The moving half of a drone arm's fold joint sits on the outer tube and swings 90° down. Distances, in mm, run outward from the joint face and up from the tube's axis.
- Tube: 50 outside, starting at 2, with 4.3 side holes at 28 and 58.
- Hinge: 8 pin at the joint face, 39.1 below the axis, in two flanged bushes, 10 outside, 7.5 long, flanges 1. The fixed ears stand 18.2 apart.
- The halves stop each other on a 45° plane through the pin.
- Lift presses the upper faces together with 301 N m.
- Latch: pushes toward the joint with 1,400 N on an adjustable M6 ball-ended screw, 41 up, tip at 23.5. The shut lever's underside is 50 up and needs a rest. Its cheeks, 14.4 apart, reach down to 43 up on both sides of the screw.
- Safety catch: 3 pin at 81, 34.5 up; slot 6.4; inner face at 78, outer face at 86, underside 31.3 up, top 49 up; tilts 25° outward against a 4.8 spring, 43.5 up.
- Outdoors. 600 a year.

Three things stand in line on top of this sleeve: the latch's screw, the safety catch and the lever's rest. They set its length of 103 mm. It is milled from extruded 6061-T6 and anodised, because the catch and lever rub on it.

- **Latch lug.** 10 mm thick and 14 mm wide, tapped M6 so that the screw can set the pull. With 1,400 N acting 12 mm above the rib, its root sees about 72 MPa.
- **Catch.** A 6 mm lug fits the catch's slot, and a low step in front of it gives the catch a rest.
- **End lug.** It starts where the catch ends its 25° tilt. It holds the spring behind an M6 screw, and its top is the lever's rest.
- **Hinge.** A 16 mm tongue takes both bushes; with their flanges it is 18 mm wide. The bush seat has 1 mm lead-ins.
- **Tube.** The bore is 50.2 mm, slit and pinched by one M5 screw, with two M4 cross bolts.

The model, in build123d:

```python
"""Outer sleeve."""

import math
from build123d import *

CLEAR = {3: 3.4, 4: 4.5, 5: 5.5, 6: 6.6, 8: 9}
LEAD_IN = 0.5
PRESS = 0.03  # a dowel's hole is reamed this much under size
TUBE_D = 50
TUBE_PLAY = 0.2  # a closed bore over the size of its drawn tube
CROSS_HOLE = 4.3
SLEEVE_D, SLEEVE_BORE, SLEEVE_PAD, SPINE_Z = 56, TUBE_D + TUBE_PLAY, (62, 12), 29
OUTER_SLEEVE_L = 103
TOP_RIB_W, LOW_RIB_W = 14, 34
CROSS_BOLT_X = (28, 58)
PINCH_X, PINCH_Z, PINCH_LUG = (-70, 55), -37, (18, -45)
SLIT_W, SLIT_SAW, SLIT_Z = 1.5, 80, -62
EAR_R = 10
TONGUE_T = 16
HINGE_Z = -(SPINE_Z + EAR_R + 0.1)
BUSH_D = 10
BUSH_CHAMFER = 1
FOLD_STOP, STOP_BACK, CLEVIS_CORNER = (13, 17), (20, 28), 4.2  # two mitred faces stop the folded arm: from and to, along and below the pin; x of each lug's back
KEEPER = (23.5, 41)
KEEPER_LUG_X, KEEPER_LUG_TOP = (7, 17), 46.5
CATCH_PIN_D = 3
LEVER_Z = 50
CATCH_PIVOT = (81, 34.5)
CATCH_X = (-3, 5)
CATCH_ANGLE = 25
CATCH_SLOT = (6.4, 39.8)
CATCH_SEAT = 31.3
CATCH_TOP = 49
SPRING_Z = 43.5
CATCH_TILT = math.radians(CATCH_ANGLE)
SPRING_LUG_X = CATCH_PIVOT[0] + CATCH_X[1] * math.cos(CATCH_TILT) + (CATCH_TOP - CATCH_PIVOT[1]) * math.sin(CATCH_TILT)
BOTTOM = (Align.CENTER, Align.CENTER, Align.MIN)
DOWN = (0, 0, -1)
OUT = (1, 0, 0)
LEFT = (0, 1, 0)
RIGHT = (0, -1, 0)


def polar(radius, degrees):
    return radius * math.cos(math.radians(degrees)), radius * math.sin(math.radians(degrees))


def facing(at, way):
    """A place whose z points the given way."""
    return Location(Plane(origin=at, z_dir=way))


def outline(*corners):
    """A face from corners (x, y) or (x, y, radius)."""
    face = Face(Wire.make_polygon([c[:2] for c in corners]))
    for x, y, *radius in corners:
        if radius:
            face = face.fillet_2d(radius[0], [face.vertices().sort_by_distance((x, y, 0))[0]])
    return face


def belt(*wheels):
    """A face wrapped anticlockwise round circles (x, y, radius)."""
    normals = [math.degrees(math.atan2(b[1] - a[1], b[0] - a[0]) - math.acos((a[2] - b[2]) / math.dist(a[:2], b[:2])))
               for a, b in zip(wheels, wheels[1:] + wheels[:1])]
    on = lambda wheel, angle: Vector(*wheel[:2]) + Vector(*polar(wheel[2], angle))
    edges = []
    for k, wheel in enumerate(wheels):
        enter, leave = normals[k - 1], normals[k]
        edges.append(Edge.make_three_point_arc(on(wheel, enter), on(wheel, enter + (leave - enter) % 360 / 2), on(wheel, leave)))
        edges.append(Edge.make_line(on(wheel, leave), on(wheels[(k + 1) % len(wheels)], leave)))
    return Face(Wire(edges))


def drill(d, depth, along, *places):
    with Locations(*[facing(at, along) for at in places]):
        Cylinder(d / 2, depth, align=BOTTOM, mode=Mode.SUBTRACT)


def lead_in(d, size, along, *places):
    with Locations(*[facing(at, along) for at in places]):
        Cone(d / 2 + size, d / 2, size, align=BOTTOM, mode=Mode.SUBTRACT)


def block(x, y, z, mode=Mode.ADD):
    """A box between two values on each axis; one number is a centred width."""
    spans = [sorted(v) if isinstance(v, tuple) else (-v / 2, v / 2) for v in (x, y, z)]
    with Locations(tuple((a + b) / 2 for a, b in spans)):
        Box(*(b - a for a, b in spans), mode=mode)


def sleeve_section(top=SPINE_Z, bottom=-SPINE_Z):
    """The outside of both fold sleeves between their lugs. The extrusion that they are cut from has ribs as high as the lugs."""
    with BuildSketch() as section:
        Circle(SLEEVE_D / 2)
        RectangleRounded(*SLEEVE_PAD, 2)
        Rectangle(TOP_RIB_W, top, align=(Align.CENTER, Align.MIN))
        Rectangle(LOW_RIB_W, -bottom, align=(Align.CENTER, Align.MAX))
    return section.sketch


def rib(width, *corners):
    extrude(Plane.XZ * outline(*corners), amount=width / 2, both=True)


def sleeve_clamp(side, length, pinch_x):
    """Bore, slit, pinch screw and cross bolts of a fold sleeve that reaches from the joint face toward side."""
    half, low = PINCH_LUG[0] / 2, PINCH_LUG[1]
    block((pinch_x - half, pinch_x + half), LOW_RIB_W, (low, -SPINE_Z))
    drill(SLEEVE_BORE, length, (side, 0, 0), (0, 0, 0))
    lead_in(SLEEVE_BORE, LEAD_IN, (-side, 0, 0), (side * length, 0, 0))
    run_out = pinch_x - side * 5
    extrude(Plane.XZ * belt((run_out, SLIT_Z, SLIT_SAW / 2), (side * (length + 50), SLIT_Z, SLIT_SAW / 2)), amount=SLIT_W / 2, both=True, mode=Mode.SUBTRACT)
    drill(CLEAR[5], LOW_RIB_W / 2, LEFT, (pinch_x, 0, PINCH_Z))
    drill(5, LOW_RIB_W / 2, RIGHT, (pinch_x, 0, PINCH_Z))
    drill(CROSS_HOLE, SLEEVE_PAD[0] / 2, LEFT, *[(side * x, 0, 0) for x in CROSS_BOLT_X])
    drill(4, SLEEVE_PAD[0] / 2, RIGHT, *[(side * x, 0, 0) for x in CROSS_BOLT_X])


def hinge_lug(side):
    """The lug under a fold sleeve that reaches toward side: a round eye, and behind it the face that meets the other sleeve's when the arm hangs."""
    low, (tip, root) = HINGE_Z - FOLD_STOP[1], STOP_BACK
    corners = [(0, 1 - SPINE_Z), (0, HINGE_Z - EAR_R), (EAR_R, HINGE_Z - EAR_R, 5.2), (FOLD_STOP[1], low), (tip, low, 2), (root, -SPINE_Z, 6),
               (root + 7, -SPINE_Z), (root + 7, 1 - SPINE_Z)]
    rib(LOW_RIB_W, *[(side * x, *rest) for x, *rest in corners])
    with Locations((0, 0, HINGE_Z)):
        Cylinder(EAR_R, LOW_RIB_W, rotation=(90, 0, 0))


def hinge_gap(side, width, *places):
    """Room for the other sleeve's eye, as far as the stop faces."""
    end = side * FOLD_STOP[0]
    for y in places:
        gap = outline((end, y - width / 2, CLEVIS_CORNER), (end, y + width / 2, CLEVIS_CORNER), (-end, y + width / 2), (-end, y - width / 2))
        extrude(Pos(0, 0, -SPINE_Z) * gap, amount=FOLD_STOP[1] - HINGE_Z - SPINE_Z, dir=DOWN, mode=Mode.SUBTRACT)


(near, far), (cx, cz) = KEEPER_LUG_X, CATCH_PIVOT
with BuildPart() as sleeve:
    extrude(Plane.YZ * sleeve_section(), amount=OUTER_SLEEVE_L)
    rib(TOP_RIB_W, (0, SPINE_Z - 1), (0, SPINE_Z), (near, SPINE_Z, 4.2), (near, KEEPER_LUG_TOP, 1), (far, KEEPER_LUG_TOP, 1),
        (far, SPINE_Z, 4.2), (far + 7, SPINE_Z), (far + 7, SPINE_Z - 1))  # the keeper's lug
    drill(6, far - near, OUT, (near, 0, KEEPER[1]))
    block((cx - 3.2, cx + 3.2), CATCH_SLOT[0] - 0.4, (SPINE_Z, cz + 3.2))  # the catch's lug
    block((cx - 7, cx - 1.5), TOP_RIB_W, (SPINE_Z, CATCH_SEAT))  # the catch rests on this step
    block((SPRING_LUG_X, OUTER_SLEEVE_L), TOP_RIB_W, (SPINE_Z, LEVER_Z))  # the shut lever lies on it
    hinge_lug(1)
    hinge_gap(1, TONGUE_T, TONGUE_T, -TONGUE_T)
    sleeve_clamp(1, OUTER_SLEEVE_L, PINCH_X[1])
    drill(BUSH_D, TONGUE_T, LEFT, (0, -TONGUE_T / 2, HINGE_Z))
    for s in (1, -1):
        lead_in(BUSH_D, BUSH_CHAMFER, (0, -s, 0), (0, s * TONGUE_T / 2, HINGE_Z))
    drill(CATCH_PIN_D - PRESS, CATCH_SLOT[0], LEFT, (cx, -CATCH_SLOT[0] / 2, cz))
    drill(6, OUTER_SLEEVE_L - SPRING_LUG_X, OUT, (SPRING_LUG_X, 0, SPRING_Z))

result = sleeve.part
```
